- Holds the shaft end of a variable vacuum capacitor in an RF matching box, and joins it electrically to a coil.
- Datum: centre of the capacitor's upright end face. "Beyond" means away from the capacitor.
- Capacitor: 1.65 kg, 73 mm across, four M5 threads on a 40 mm circle at 45°. Its 6 mm shaft turns in the centre, against up to 0.4 N m, and must be lined up with a fixed drive at assembly. A cradle carries the capacitor's far end.
- Two ceramic posts, 20 mm across with M5 threads, stand 18 mm beyond the face and 28 mm to either side. Their tops are 29 mm below the datum.
- The coil ends in a flat lug with an M6 hole, 50 mm to one side at datum height. Its contact face lies in the plane of the capacitor's face.
- A 25 mm coupling starts 9 mm beyond the face; an earthed wall stands 87 mm beyond.
- 38.7 A rms at 13.56 MHz, 4.3 kV peak to earth.
- Yearly need: 300.

This part is both a conductor and a support, so one piece of silvered copper does both jobs. The current needs only the outer 0.02 mm; the 3 mm thickness is there for stiffness under the capacitor.

The posts' tops are level and the capacitor's face is upright, which makes the part a plain angle: laser-cut, with one bend. It is 80 mm wide to span posts 56 mm apart. The shaft's 0.4 N m then puts only 0.4/0.056 = 7 N on each post.

An ear on the upright reaches out to the coil's lug, which bolts straight to it. A separate link would add another joint in a 38.7 A path.

The capacitor's M5 screws pass through 6.6 mm holes. That gives 0.8 mm of movement in any direction, so the capacitor can settle in line with its drive before the screws are tightened. A 16 mm hole clears the shaft.

Outer corners are rounded to 6 and 10 mm and the edges tumbled, because sharp ones could arc at 4.3 kV.

CAD program (build123d, mm):

```python
"""Tune bracket.

The origin is 29 mm below the brief's datum, level with the posts' tops;
x points away from the capacitor, y toward the coil's lug, z up.
"""

import math
from build123d import *

BASE_T = 6
CLEAR = {2.5: 2.9, 3: 3.4, 4: 4.5, 5: 5.5, 6: 6.6}
AXIS_Z = 70
TUNE_Y = 220
CAP_PCD = 40
LUG_HOLE = 10
LUG_Y = 270
POST_H = 35
LIVE_Z = BASE_T + POST_H
PLATE_T, PLATE_W, FOOT, FOOT_HOLES = 3, 80, 30, [(18, -28), (18, 28)]
XP = (1, 0, 0)
ZP = (0, 0, 1)
UP = (Align.CENTER, Align.CENTER, Align.MIN)
CUT = Mode.SUBTRACT
WEST = 180


def frame(point, way):
    """A place whose z points along way; its y points up where it can."""
    return Plane(point, XP if way[2] else Vector(ZP).cross(Vector(way)), way).location


def ring(pcd, count=4, start=45):
    angles = [math.radians(start + 360 / count * k) for k in range(count)]
    return [(pcd / 2 * math.cos(a), pcd / 2 * math.sin(a)) for a in angles]


def rod(d, z0, z1, at=((0, 0),), mode=Mode.ADD):
    with Locations(*[(x, y, z0) for x, y in at]):
        Cylinder(d / 2, z1 - z0, align=UP, mode=mode)


def block(w, h, z0, z1, at=((0, 0),), mode=Mode.ADD, r=0):
    with BuildPart() as p:
        Box(w, h, z1 - z0, align=UP)
        if r:
            fillet(p.edges().filter_by(Axis.Z), r)
    with Locations(*[(x, y, z0) for x, y in at]):
        add(p.part, mode=mode)


def flange(place, length, depth, t):
    """A square bend of inside radius t that leaves the sheet along x and rises along z."""
    with BuildPart() as p:
        with BuildSketch(Plane.XZ):
            with Locations((0, 2 * t)):
                Circle(2 * t)
                Circle(t, mode=CUT)
                Rectangle(2 * t, 2 * t, align=(Align.MIN, Align.MAX), mode=Mode.INTERSECT)
            with Locations((t, 2 * t)):
                Rectangle(t, depth - 2 * t, align=Align.MIN)
        extrude(amount=length / 2, both=True)
    add(place * p.part)


rise = AXIS_Z - LIVE_Z
lug = LUG_Y - TUNE_Y

with BuildPart() as p:
    block(FOOT - 2 * PLATE_T, PLATE_W, 0, PLATE_T, [(FOOT / 2 + PLATE_T, 0)])
    fillet(p.edges().filter_by(Axis.Z).group_by(Axis.X)[-1], 6)
    flange(Pos(2 * PLATE_T, 0) * Rot(0, 0, WEST), PLATE_W, rise + 28, PLATE_T)
    fillet(p.edges().filter_by(Axis.X).group_by(Axis.Z)[-1], 10)
    rod(CLEAR[5], 0, PLATE_T, FOOT_HOLES, CUT)
    with Locations(frame((0, 0, rise), XP)):
        if lug:
            block(3 * LUG_HOLE, 2 * LUG_HOLE, 0, PLATE_T, [(lug - LUG_HOLE / 2, 0)], r=6)
            rod(CLEAR[6], 0, PLATE_T, [(lug, 0)], CUT)
        rod(16, 0, PLATE_T, mode=CUT)
        rod(CLEAR[6], 0, PLATE_T, ring(CAP_PCD), CUT)  # wide, so that the capacitor lines up with its drive

result = p.part
```
